The fingers of a motorised prosthetic hand are closed by a crossbar that a lead screw draws toward the wrist. This part turns the screw's rotation into that pull.

- Screw: stainless, Tr 8 x 1.5, greased.
- Crossbar: aluminium, 8 mm thick, with an 11.0 mm bore on the screw's axis.
- Pull on the bar: up to 390 N, toward the wrist. Stroke 12.9 mm at 7.7 mm/s.
- On the bar's finger side, two springs 7.7 mm across stand 10 mm to each side of the screw's axis. They must not be touched.
- At the open end of the stroke the part runs against a flat wall and is the stop. A ball bearing, 9 mm across, lies flush in that wall round the screw and must not take the blow.
- At the stop the bar must be no more than 3 mm from the wall.
- Yearly need: 300.

A stainless screw under load wants a bronze partner, so the nut is turned in phosphor bronze, with thread and outside in one chucking so that they run true.

The thread is 10 mm long, or 6.7 turns. That gives about 114 mm² of flank, and 390 N makes 3.4 MPa, low for greased bronze. The body is 11.035 mm across for a press fit in the bar, with retaining compound and a tapered start.

The pull must not rest on the press fit. A 14 mm flange, 2.5 mm thick, lies on the finger side and pushes the bar toward the wrist. The springs' inner edges are 6.15 mm from the axis, so the flange has two flats 11.4 mm apart and clears each by 0.45 mm.

At the open end the flange lands on the wall. Its face is relieved 9.5 mm across and 1.5 mm deep, so it bears round the bearing and not on it.

The model, in CadQuery:

```python
"""Drive nut. The flats of its flange clear the two inner fold springs."""

import cadquery as cq

SCREW_D = 8
NUT_D = 11
NUT_L = 11.5
NUT_FLANGE = (14, 2.5)
NUT_FLATS = 11.4
NUT_PRESS = 0.035
NUT_RELIEF = (9.5, 1.5)  # in the flange's face: with the hand open the nut stops on the chassis, clear of the front bearing


def turned(profile):
    """Revolves (diameter, z) points about Z."""
    points = [(d / 2, z) for d, z in profile]
    return cq.Workplane("XZ").polyline(points).close().revolve(360, (0, 0), (0, 1))


NUT_PROFILE = [(NUT_D - 0.8, 0), (NUT_D + NUT_PRESS, 0.7), (NUT_D + NUT_PRESS, NUT_L - NUT_FLANGE[1]), (NUT_FLANGE[0], NUT_L - NUT_FLANGE[1]), (NUT_FLANGE[0], NUT_L)]
NUT_THREAD_L = NUT_L - NUT_RELIEF[1]

nut = turned([(SCREW_D, 0), *NUT_PROFILE, (SCREW_D, NUT_L)])
nut = nut.cut(cq.Workplane("XY", origin=(0, 0, NUT_THREAD_L)).circle(NUT_RELIEF[0] / 2).extrude(NUT_RELIEF[1]))
nut = nut.intersect(cq.Workplane("XY").rect(NUT_FLATS, 2 * NUT_D).extrude(NUT_L))

result = nut
```
